The drone stands on two legs, one at each side, and each carries a skid. Design the leg. It must take 600 N upward at the skid in a hard landing without staying bent, and be replaceable in the field.

Coordinates are x outboard from the aircraft's centre and z above the floor. At the top, a socket of 25.15 mm bore grips the last 36 mm. The leg's end sits there at x = 116, z = 376, and its axis slopes 35 degrees down and outboard. At the foot, a socket of 25.4 mm bore and 47 mm depth slopes 78 degrees down. Its floor is 11 mm short of the skid's axis, which lies at x = 396, z = 28. M4 bolts cross both sockets fore and aft, 20 mm from the leg's ends. Keep it light. Quantity: 120 a year.

Both sockets take a 25 mm round, so the leg is a single tube with one 43-degree bend and no welds or joints.

The worst section is at the upper socket's mouth, 251 mm inboard of the skid: 600 x 251 = 151 N m. A 2 mm wall has a section modulus of 770 mm³ and sees 196 MPa, within 6061-T6's yield of about 240. A 1 mm wall would see 346 MPa and stay bent.

The bend has a 315 mm radius, more than twelve times the tube's diameter, so the tube can be rolled without creasing. It is as large as the foot allows. It leaves 47.1 mm straight at the bottom, which the 47 mm socket needs; a larger radius would run into the socket. The upper straight is 172 mm.

The 4.2 mm bolt holes run fore and aft, through the sides of the tube where bending stress is near zero.

The model, in FreeCAD:

```python
"""Leg."""

import math
import FreeCAD as App
import Part
from FreeCAD import Vector

LEG_D, LEG_WALL, LEG_ROOT, LEG_SLOPE, LEG_STRAIGHT, LEG_BEND_R, LEG_BEND = 25, 2, (116, 376), 35, 172, 315, 43
LEG_BOLT = 20
LEG_BOLT_HOLE = 4.2
SKID_Z = 28
TEE_FLOOR = 11
Y = Vector(0, 1, 0)


def heading(angle):
    return Vector(math.cos(math.radians(angle)), 0, -math.sin(math.radians(angle)))


LEG_START = Vector(LEG_ROOT[0], 0, LEG_ROOT[1])
LEG_WAY, FOOT_WAY = heading(LEG_SLOPE), heading(LEG_SLOPE + LEG_BEND)
LEG_HIP = LEG_START + LEG_WAY * LEG_STRAIGHT
BEND_CENTER = LEG_HIP + heading(LEG_SLOPE + 90) * LEG_BEND_R
LEG_ANKLE = BEND_CENTER - heading(LEG_SLOPE + LEG_BEND + 90) * LEG_BEND_R
LEG_TAIL = round((SKID_Z - LEG_ANKLE.z) / FOOT_WAY.z - TEE_FLOOR, 1)

# The tube's section at the root, the hip and the ankle
circles = [Part.Wire(Part.Circle(LEG_START, LEG_WAY, r).toShape()) for r in (LEG_D / 2, LEG_D / 2 - LEG_WALL)]
root = Part.makeFace(circles, "Part::FaceMakerBullseye")
hip = root.translated(LEG_HIP - LEG_START)
ankle = hip.rotated(BEND_CENTER, Y, LEG_BEND)

upper = root.extrude(LEG_WAY * LEG_STRAIGHT)
bend = hip.revolve(BEND_CENTER, Y, LEG_BEND)
tail = ankle.extrude(FOOT_WAY * LEG_TAIL)
leg = upper.multiFuse([bend, tail]).removeSplitter()

bolts = (LEG_START + LEG_WAY * LEG_BOLT, LEG_ANKLE + FOOT_WAY * (LEG_TAIL - LEG_BOLT))
for p in bolts:
    leg = leg.cut(Part.makeCylinder(LEG_BOLT_HOLE / 2, 2 * LEG_D, p - Y * LEG_D, Y))

result = leg
Part.show(result)
```
